Light from one dot of a robot's eye must not spill into the next. This piece keeps them apart.

Each eye has 35 dots, 7 across and 5 down, at 2.5 mm pitch and centred. Clear rods bring the light forward: 1.3 mm in diameter at the root, 3.9 mm long, all standing on one plate. Your piece drops over them. In front of it lies a flat lens, 4.0 mm from the rods' plate. Round it is a pocket 26.2 mm square with corners of 6.1 mm radius.

A finger may press the lens with 20 N. The plate behind is held up by two feet, 10 mm above and below the eye's centre, and your piece should help to carry the load across. Two to a robot: 100,000 a year.

It is a solid black block with a hole for each rod, injection moulded in ABS, which is opaque at this thickness. The mould's core carries 35 pins, all along the pull.

The block is 26.05 mm square, which leaves about 0.1 mm a side in the pocket, and the full 4 mm thick. The lens then rests on it all over, and no gap leaks light over the top.

The holes are 1.7 mm at the back and narrow to 1.6 mm in front. That leaves about 0.2 mm round each rod, so all 35 enter together, and 0.8 mm of wall between dots.

It also works as a beam over the two feet. With 20 N in the middle of 20 mm the moment is 100 N mm. Through a row of seven holes 14 mm of width remain, or 14 x 4² / 6 = 37 mm³: under 3 N/mm².

CAD program (CadQuery, mm):

```python
"""Eye baffle."""

import math
import cadquery as cq

DRAFT = 0.6
LENS = 26
DOTS = (7, 5)
DOT_PITCH = 2.5
DOT_D = 1.7
BAFFLE_T = 4


def block(length, width, root, tip, radius, draft=DRAFT):
    """A rib, pad or pocket that narrows from its root to its tip."""
    lean = abs(tip - root) * math.tan(math.radians(draft))
    lower, upper = (
        cq.Sketch()
        .rect(length - 2 * less, width - 2 * less)
        .vertices()
        .fillet(radius - less)
        .moved(cq.Location(cq.Vector(0, 0, height)))
        for height, less in ((root, 0), (tip, lean))
    )
    return cq.Workplane("XY").placeSketch(lower, upper).loft(ruled=True)


dots = (
    cq.Workplane("XY")
    .rarray(DOT_PITCH, DOT_PITCH, *DOTS)
    .circle(DOT_D / 2)
    .extrude(BAFFLE_T, taper=DRAFT)
)

baffle = block(LENS + 0.05, LENS + 0.05, 0, BAFFLE_T, 6.1).cut(dots)

result = baffle
```
